A six-cylinder engine's crankshaft needs a damper against twisting vibration: an iron ring that can swing a little on the pulley hub. This piece joins the two. The hub's seat is 124 mm across and 15 mm wide, with the belt's rim in front of it and open behind. The ring is 14 mm wide with a 129.4 mm bore, flush with the seat's rear end and 1 mm clear of the rim. The ring's inertia is 0.0096 kg m², and as a first aim it should swing at about 150 Hz. Nothing else holds the ring, which turns at up to 3,650 rpm close to a warm engine with oil mist about. We build 100,000 engines a year, with one damper each.

The gap is 2.7 mm all round, and friction alone must hold the ring, so the rubber has to be thicker than the gap. I mould a plain band with a 123.4 mm bore and 130 mm outside diameter. Its 3.3 mm wall is squeezed by 18 per cent once the ring is pressed on.

NBR stands the oil. With a shear modulus of about 1 MPa the twisting stiffness is 2π × 63.4³ × 14 × 1 / 2.7 = 8.3 million N mm per radian. With the ring's inertia that gives about 148 Hz. The real modulus depends on the mix, so the frequency is to be tested and trimmed by hardness, leaving the mould alone. The band is moulded 11.4 mm wide, narrower than the ring: rubber keeps its volume, so in the gap it spreads to the ring's 14 mm, the width in the stiffness above. A band moulded 14 mm wide would spread to about 17 mm, 2 mm more than the seat, and bear on the rim. It is pressed in at the middle of the ring's width, to spread 1.3 mm each way. The band has no lips or grooves, so a two-part mould is enough.

The part in CadQuery (millimetres):

```python
"""Damper rubber."""

import cadquery as cq

SQUEEZE = 0.3

DAMPER_X = (-97, -83)
DAMPER_SEAT = 62
DAMPER_RUBBER = 3
bore = 2 * (DAMPER_SEAT - SQUEEZE)
outside = 2 * (DAMPER_SEAT + DAMPER_RUBBER)
length = 11.4  # spreads to the ring's 14 once squeezed into the gap
start = (DAMPER_X[1] - DAMPER_X[0] - length) / 2  # in the middle of the ring's width

result = cq.Workplane("YZ", origin=(start, 0, 0)).circle(outside / 2).circle(bore / 2).extrude(length)
```
